Fingertip for the two smaller fingers of a robot hand, 40 a year.

It hinges on a pressed 2 mm pin along x, between cheeks 6 mm apart, and bends 0 to 80°. The cheeks are rounded to 4.6 mm about the pin, and the hollow between them has a radius of 4.9 mm. Measure from that pin, z toward the end of the finger and −y toward the pad. The tip should reach about 23 mm and be no wider than 18 mm.

Two 0.8 mm cords are fastened here. The tendon arrives on the pad side, 5 mm from the pin, and pulls with up to 76 N at stall. Its tail must leave again over the back of the hinge, also at 5 mm and about 2 mm to the +x side. A return cord comes over the back on the centreline at 4 mm. The tendon's length is set with the finger assembled, and it must be possible to undo it later.

The pad touches the objects we grasp and presses with up to 6 N.

One screw serves the tendon and its tail. It enters from the back at z = 12, where a driver reaches it with the finger assembled, and runs into a brass M2 insert set from the pad side. Thread in brass survives repeated adjustment, which thread cut in PLA would not.

The tendon passes from the pad side of the hub through a slanting 2 mm hole to the screw's head. Its tail leaves through an open slot on the +x side of the back, lying on the hub. The return cord has a 4 mm groove on the centreline and a slot up to the same screw.

The tongue is 5.4 mm wide, with 0.3 mm to each cheek, on a hub of 4.6 mm radius. Outside, the tip is a smooth rounded body up to 16 mm wide, closed by a round end.

It is printed solid in PLA lying on its back, so no supports scar the gripping pad. The pin hole is reamed.

The model, in build123d:

```python
"""Short tip."""

import math
from bisect import bisect
from collections import namedtuple
from functools import cache
from itertools import accumulate
from build123d import *

ADD, CUT, TRIM = Mode.ADD, Mode.SUBTRACT, Mode.INTERSECT
SIDES = (1, -1)  # thumb side and little-finger side, or back and front
PLAY = 0.3  # between printed faces that move
LEAD_IN = 0.3
PIN_TIGHT = 0.01
CHEEK = 1
M2_CLEAR = 2.2
INSERT_L = 4
M2_INSERT = 3
CORD = 0.8
CORD_HOLE = 1.4
Bearing = namedtuple("Bearing", "name bore outside wide race grams")  # race: outside of the inner ring
FINGER_BEARING = Bearing("692ZZ", 2, 6, 3, 3.2, 0.4)
THUMB_BEARING = Bearing("623ZZ", 3, 10, 4, 5.2, 1.6)
Joint = namedtuple("Joint", "bearing span hub groove sweep")  # width over the bearings, hub radius, radius of a cord in its groove, range
MIDDLE_JOINT = Joint(FINGER_BEARING, 14, 4.6, 4, 100)
SLIM_TIP_JOINT = Joint(FINGER_BEARING, 14, 4.6, 4, 80)
THUMB_JOINT = Joint(THUMB_BEARING, 20, 7, 5, 80)
THUMB_TIP_JOINT = Joint(FINGER_BEARING, 18, 4.6, 4, 80)
SLOT = 2.2
CURL_ARM = MIDDLE_JOINT.hub + CORD / 2
COUPLING_X = (1, 1.9)
GROOVE_ENDS = (38, 170, 318)
TIP_SCREW_Z, TIP_SCREW_Y = 12, 3.4
Link = namedtuple("Link", "piece length near far rows")  # rows: z, pad, back, width at the pad, width at the back; a tip's: z, x from and to, pad, back, fullness
THUMB_MIDDLE = Link("Thumb middle link", 28, THUMB_JOINT, THUMB_TIP_JOINT, [(-8, -8.5, 8.2, 20, 20), (6, -8.5, 8.2, 20.5, 20), (19, -7.5, 7.4, 20, 19.5), (34, -6, 6, 18.2, 18.2)])
SHORT_TIP = Link("Short tip", 23, SLIM_TIP_JOINT, None, [(-6, -7, 7, -5.5, 6, 6), (5, -7.7, 7.7, -6.3, 6, 6), (12, -8, 8, -6.2, 5.6, 5), (17, -7.9, 7.9, -5.2, 5.2, 4.6), (23, -7.3, 7.3, -3.4, 5.2, 4)])
THUMB_TIP = Link("Thumb tip", 27, THUMB_TIP_JOINT, None, [(-6, -9, 9, -6, 6, 5), (6, -11, 11, -8, 6, 4), (14, -11.2, 11.2, -8.4, 6, 3.4), (27, -9.4, 9.4, -6.6, 6, 2.8)])
TIP_EDGE = 3.6
HERE = Location()
X, Y, Z = Vector(1, 0, 0), Vector(0, 1, 0), Vector(0, 0, 1)


def spot(frame, *point):
    return (frame * Pos(*point)).position


def way(frame, direction):
    return spot(frame, direction) - frame.position


def facing(at, direction, x_dir=None):
    return Location(Plane(at, x_dir=x_dir, z_dir=direction))


def block(xs, ys, zs, mode=ADD, at=HERE):
    with Locations(at * Pos(min(xs), min(ys), min(zs))):
        Box(abs(xs[1] - xs[0]), abs(ys[1] - ys[0]), abs(zs[1] - zs[0]), align=Align.MIN, mode=mode)


def peg(a, b, d, mode=ADD, at=HERE):
    run = Vector(b) - Vector(a)
    with Locations(at * facing(a, run)):
        Cylinder(d / 2, run.length, align=(Align.CENTER, Align.CENTER, Align.MIN), mode=mode)


def hole(a, b, d, at=HERE):
    peg(a, b, d, CUT, at)


def lead_in(mouth, inward, d, at=HERE):
    with Locations(at * facing(Vector(mouth) - Vector(inward) * LEAD_IN, inward)):
        Cone(d / 2 + 2 * LEAD_IN, d / 2 - LEAD_IN, 3 * LEAD_IN, align=(Align.CENTER, Align.CENTER, Align.MIN), mode=CUT)


def slab(sketch, axis, span, mode=ADD, at=HERE):
    """Extrudes a sketch between two stations of an axis: (y, z) along X, (x, z) along Y, (x, y) along Z."""
    plane = {"x": Plane.YZ, "y": Plane.XZ, "z": Plane.XY}[axis]
    along = {"x": X, "y": Y, "z": Z}[axis]
    extrude(at * Pos(along * min(span)) * plane.location * sketch, amount=abs(span[1] - span[0]), dir=way(at, along), mode=mode)


def bearing_of(angle, radius):
    """(y, z) at an angle from a link's direction toward its pad."""
    return -radius * math.sin(math.radians(angle)), radius * math.cos(math.radians(angle))


def fan(start, end, radius=30):
    return [(0, 0), *(bearing_of(start + (end - start) * k / 6, radius) for k in range(7))]


def section(x, y0, y1, z0, z1, n, mid):
    """The outline across X at x: y0 to y1 wide at height mid, z0 to z1 high. n: 2 an ellipse, 6 nearly square; (above, below)."""
    y, half, edges = (y0 + y1) / 2, (y1 - y0) / 2, []
    for high, power in zip((z1 - mid, z0 - mid), n):
        turns = [k * math.pi / 400 for k in range(401)]
        rise = [abs(math.sin(t)) ** (2 / power) if 0 < k < 400 else 0 for k, t in enumerate(turns)]
        fine = [Vector(x, y + half * math.copysign(abs(math.cos(t)) ** (2 / power), math.cos(t)), mid + high * r) for t, r in zip(turns, rise)]
        run = [0, *accumulate((b - a).length for a, b in zip(fine, fine[1:]))]
        spots = [(bisect(run, s := run[-1] * k / 12) - 1, s) for k in range(1, 12)]
        points = [fine[0], *(fine[i] + (fine[i + 1] - fine[i]) * ((s - run[i]) / (run[i + 1] - run[i])) for i, s in spots), fine[-1]]
        ways = [Vector(0, 0, turn * high).normalized() * (run[-1] / 12) for turn in SIDES]
        edges.append(Edge.make_spline(points, ways, parameters=list(range(13)), scale=False))
    return Wire(edges)


def even(rows, count=20):
    """Rows at even steps, on curves that pass through the given ones and never overshoot them."""
    flat = [(*r[:5], *r[5], r[6]) for r in rows]
    steps = [math.hypot(b[0] - a[0], max(abs(v - u) for u, v in zip(a[1:5], b[1:5]))) for a, b in zip(flat, flat[1:])]
    rates = [[(v - u) / h for u, v in zip(a, b)] for a, b, h in zip(flat, flat[1:], steps)]
    slopes = [rates[0], *([2 * p * q / (p + q) if p * q > 0 else 0 for p, q in zip(a, b)] for a, b in zip(rates, rates[1:])), rates[-1]]
    out = []
    for i in range(count):
        s, k = i * sum(steps) / (count - 1), 0
        while k < len(steps) - 1 and s > steps[k]:
            s, k = s - steps[k], k + 1
        t, h = s / steps[k], steps[k]
        r = [(1 + 2 * t) * (1 - t) ** 2 * a + t * (1 - t) ** 2 * h * p + t * t * (3 - 2 * t) * b + t * t * (t - 1) * h * q for a, b, p, q in zip(flat[k], flat[k + 1], slopes[k], slopes[k + 1])]
        out.append((*r[:5], (r[5], r[6]), r[7]))
    return out


UPRIGHT = Plane((0, 0, 0), x_dir=Z, z_dir=Y)


def flowing(rows, wall=0, edge=0, at=UPRIGHT):
    """A smooth solid through rows. wall: the room inside it (negative: a skin over it); edge: the radius that closes its far end."""
    rows = [(*r[:5], r[5] if isinstance(r[5], tuple) else (r[5], r[5]), r[6] if len(r) > 6 else (r[3] + r[4]) / 2) for r in rows]
    rows = [(x, y0 + wall, y1 - wall, z0 + wall, z1 - wall, n, mid) for x, y0, y1, z0, z1, n, mid in rows]
    if wall > 0:
        rows = [(rows[0][0] - 1, *rows[0][1:]), *rows[1:-1], (rows[-1][0] + 1, *rows[-1][1:])]
    if edge:
        last, before, radius = rows.pop(), rows[-1], edge - wall
        for turn in range(0, 85, 12):  # the sides go on tapering through the round
            x, shrink = last[0] - edge + radius * math.sin(math.radians(turn)), radius * (1 - math.cos(math.radians(turn)))
            share = (x - before[0]) / (last[0] - before[0])
            y0, y1, z0, z1, above, below, mid = (a + (b - a) * share for a, b in zip(*((*r[1:5], *r[5], r[6]) for r in (before, last))))
            rows.append((x, y0 + shrink, y1 - shrink, z0 + shrink, z1 - shrink, (above, below), mid))
    return Solid.make_loft([at * section(*r) for r in even(rows, 28 if edge else 20)])


def gap(joint):
    """Half the room between a fork's cheeks."""
    return joint.span / 2 - joint.bearing.wide - CHEEK


def pin_hole(joint, at=HERE, tight=PIN_TIGHT):
    hole((-15, 0, 0), (15, 0, 0), joint.bearing.bore - tight, at)
    for side in SIDES:
        lead_in((side * (gap(joint) - PLAY), 0, 0), -side * X, joint.bearing.bore, at)


def hub_groove(joint, start, end, radius, xs):
    with BuildSketch(mode=Mode.PRIVATE) as groove:
        Polygon(*fan(start, end), align=None)
        Circle(joint.hub + 1.2, mode=TRIM)
        Circle(radius - CORD / 2, mode=CUT)
    slab(groove.sketch, "x", xs, CUT)


def tongue_end(link):
    """The near end: a hub on the joint's pin, grooved behind for the return cord."""
    joint = link.near
    with BuildSketch(mode=Mode.PRIVATE) as swing:
        Polygon(*fan(90 - joint.sweep / 2, 272), align=None)
        Circle(joint.hub, mode=CUT)
    slab(swing.sketch, "x", (-15, 15), CUT)
    for side in SIDES:
        hole((side * (gap(joint) - PLAY), 0, 0), (side * 15, 0, 0), 2 * (joint.hub + PLAY))
    pad, under, back = GROOVE_ENDS
    hub_groove(joint, pad if link is THUMB_MIDDLE else under, back, joint.groove, (-SLOT / 2, SLOT / 2))
    pin_hole(joint)


def eye(a, b, d):
    """A cord's way between two faces, run out beyond both."""
    beyond = (Vector(b) - Vector(a)).normalized() * 1.5
    hole(Vector(a) - beyond, Vector(b) + beyond, d)


def tip_skin(link):
    return flowing(link.rows, edge=TIP_EDGE + 1.5 * (link is THUMB_TIP))


def tip_link(link):
    with BuildPart() as part:
        add(tip_skin(link))
        tongue_end(link)
        z = TIP_SCREW_Z
        hole((0, -15, z), (0, -INSERT_L, z), M2_INSERT + 0.8)
        hole((0, -INSERT_L, z), (0, 0, z), M2_INSERT)
        hole((0, 0, z), (0, TIP_SCREW_Y, z), M2_CLEAR)
        hole((0, TIP_SCREW_Y, z), (0, 15, z), 5)
        block((-CORD_HOLE / 2, CORD_HOLE / 2), (TIP_SCREW_Y, 15), (0, z), CUT)
        if link is not THUMB_TIP:  # the tendon's tail lies on the hub, beside the return cord
            block((0, COUPLING_X[1] + CORD_HOLE / 2), (link.near.hub + 0.1, 15), (0, z), CUT)
        eye((0, *bearing_of(50, CURL_ARM)), (0, TIP_SCREW_Y, z - 3.6), SLOT - 0.2)
    return part.part


@cache
def make_short_tip():
    return tip_link(SHORT_TIP)


result = make_short_tip()
```
